- Gives an M6 screw or stud a lasting thread in a 9 mm plywood panel. Ten hold the wing, nose leg and engine mounts of a 34 kg unmanned aircraft.
- The screw enters from the panel's outer face. Another part lies flat on that face, so nothing may stand proud of it.
- On the inner face the tightest place leaves a space 18 mm across and 4 mm high.
- Peak pull is 2 kN toward the outer face, when the nose leg lands. The engine adds vibration.
- Screws are undone for service.
- 600 a year.

Because the pull is always toward the outer face, a flange on the inner face can bear against the wood, and the glue is not left to hold alone.

The piece is turned from 6061-T6 bar, tapped and parted off in one chucking. The barrel is 10 mm across, which leaves 2 mm of metal around the M6 thread. It is 9 mm long and ends flush with the panel. The flange is 16 × 1.5 mm and fits the 18 × 4 mm space.

The barrel offers about 270 mm² of glue in shear, and the flange presses on about 120 mm² of wood. If either took the 2 kN alone, that would be 7.4 MPa of shear at the barrel or 17 MPa of pressure under the flange. They share the pull, but in what proportion is not known. A pull test should confirm that together they hold 2 kN in plywood. The thread runs the full 10.5 mm. A 0.4 mm chamfer leads the barrel into its hole.

The part in build123d (millimetres):

```python
"""Bolt insert."""

from functools import cache
from build123d import *

PLATE = 9
STANDING = (Align.CENTER, Align.CENTER, Align.MIN)
HANGING = (Align.CENTER, Align.CENTER, Align.MAX)
INSERT = {6: (10, 16, 1.5), 4: (7, 12, 2)}


def bonded_insert(thread, length):
    barrel, flange, collar = INSERT[thread]
    with BuildPart() as insert:
        Cylinder(barrel / 2, length, align=STANDING)
        chamfer(insert.edges().sort_by(Axis.Z)[-1], 0.4)
        Cylinder(flange / 2, collar, align=HANGING)
        Hole(thread / 2)
    return insert.part


@cache
def make_bolt_insert():
    return bonded_insert(6, PLATE)


result = make_bolt_insert()
```
